This part closes the underside of an outdoor patrol robot's welded steel hull and carries its two battery packs. Sizes are in mm from the robot's middle: x to the side, y forward, z from the ground.

- Two upright frame webs, 3 thick, stand on it with their outer faces at x = ±200. Side plates close the hull at x = ±292.
- It meets the end walls at y = ±622, z = 181. The packs' mounting plates seat against its underside at z = 150.
- Each pack, 334 x 184 and 16 kg, enters from below at y = ±300. Its plate is held by six M6 screws at x = 0 and ±140, 105 before and behind the pack's middle.
- Eight M5 screws with 9.5 heads, at x = ±45 and ±135, y = ±596.5, are driven from below.
- Spray enters the hull and must run out.
- 40 a year.

The belly has to be a floor, a battery mount and part of the welded frame, so I make it from one sheet of 2 mm S235, laser-cut, folded and welded to the webs. It is flat to y = ±520, then rises at 17° to the end walls. Two bends thus replace separate end pieces.

Two windows of 340 x 190 let the packs pass with 3 mm on each side. Their side edges lie 27 mm inside the webs, but the packs hang from the front and rear edges, where the outer screws are 57 mm from the webs and the middle ones 197 mm. If the four outer screws carry all 16 kg, each takes 39 N. That bends the sheet with 2.2 N m, or 67 MPa in a strip 50 mm wide, against a yield of 235 MPa: enough for jolts of three times the weight. Self-clinching M6 nuts in twelve holes of 8.7 mm give longer threads than 2 mm of sheet can.

Twelve drains of 10 mm lie in the flat part, where water collects. In the slopes, eight holes of 14 mm pass both the driver and the 9.5 mm screw heads. Powder coating follows once the frame is welded.

The part in FreeCAD (millimetres):

```python
"""Belly."""

import FreeCAD as App
import Part
from FreeCAD import Vector

CLINCH = {3: (4.2, 6.3, 1.5), 4: (5.4, 7.9, 2), 5: (6.4, 8.7, 2), 6: (8.7, 11, 4)}  # self-clinching nuts: seat, body, height
NUT_HOLE = {d: size[0] for d, size in CLINCH.items()}


def about(centre, points):
    return [(centre[0] + u, centre[1] + v) for u, v in points]


def both(points):
    return [(side * u, v) for side in (-1, 1) for u, v in points]


AXLE_PITCH = 300
HULL_X = 295
HULL_Y = 625
HULL_CHIN = 180
BELLY_Z, BELLY_Y, BELLY_T = 150, 520, 2
SIDE_T = 3
FRAME_T = 3
SIDE_IN = HULL_X - SIDE_T
FRAME_Y = HULL_Y - FRAME_T
BATTERY_Y = (-AXLE_PITCH, AXLE_PITCH)
BAY = (340, 190)
BAY_SCREWS = [(x, y) for y in (-105, 105) for x in (-140, 0, 140)]
SHEET_T = 1.5
BODY_Y = 610
END_FLANGE, END_SCREW_X, ACCESS_HOLE = 24, (-135, -45, 45, 135), 14
END_SCREW_Y = BODY_Y - END_FLANGE / 2 - SHEET_T


def holes(points, size, up=Vector(0, 0, 1)):
    """Cutters for round holes through the sheet, from points on its underside."""
    up = Vector(up).normalize()
    return [Part.makeCylinder(size / 2, BELLY_T + 2, p - up, up) for p in points]


def window(centre, size, r):
    """Cutter for a window with round corners in the flat of the belly."""
    corner = Vector(centre[0] - size[0] / 2, centre[1] - size[1] / 2, BELLY_Z - 1)
    box = Part.makeBox(size[0], size[1], BELLY_T + 2, corner)
    upright = [e for e in box.Edges if e.BoundBox.ZLength > BELLY_T]
    return box.makeFillet(r, upright)


def beside(line, t):
    """The line that runs t to the left of a line of corners, seen from the right of the hull."""
    left = [Vector(1, 0, 0).cross(b - a).normalize() for a, b in zip(line, line[1:])]
    shifts = [left[0], *((a + b) * (1 / (1 + a.dot(b))) for a, b in zip(left, left[1:])), left[-1]]
    return [p + s * t for p, s in zip(line, shifts)]


def bends(shape, z):
    """The edges across the belly at height z."""
    return [e for e in shape.Edges if e.BoundBox.XLength > SIDE_IN and abs(e.CenterOfMass.z - z) < 0.01]


BELLY = [(-FRAME_Y, HULL_CHIN + 1), (-BELLY_Y, BELLY_Z), (BELLY_Y, BELLY_Z), (FRAME_Y, HULL_CHIN + 1)]
BAYS, BELLY_DRAINS, DRAIN_D = [(0, y) for y in BATTERY_Y], both([(x, y) for x in (100, 260) for y in (-500, 0, 500)]), 10
BAY_NUTS = [p for bay in BAYS for p in about(bay, BAY_SCREWS)]

# Bent sheet, inside radii BELLY_T
line = [Vector(-SIDE_IN, y, z) for y, z in BELLY]
section = Part.makePolygon(line + beside(line, BELLY_T)[::-1] + line[:1])
belly = Part.Face(section).extrude(Vector(2 * SIDE_IN, 0, 0))
belly = belly.makeFillet(2 * BELLY_T, bends(belly, BELLY_Z))
belly = belly.makeFillet(BELLY_T, bends(belly, BELLY_Z + BELLY_T))

cutters = [window(bay, BAY, 10) for bay in BAYS]
cutters += holes([Vector(x, y, BELLY_Z) for x, y in BAY_NUTS], NUT_HOLE[6])
cutters += holes([Vector(x, y, BELLY_Z) for x, y in BELLY_DRAINS], DRAIN_D)

(y0, z0), (y1, z1) = BELLY[2:]
chin_z = z0 + (z1 - z0) * (END_SCREW_Y - y0) / (y1 - y0)
for way in (-1, 1):  # for the driver of the body's end screws
    points = [Vector(x, way * END_SCREW_Y, chin_z) for x in END_SCREW_X]
    cutters += holes(points, ACCESS_HOLE, Vector(0, -way * (z1 - z0), y1 - y0))

result = belly.cut(cutters)
Part.show(result)
```
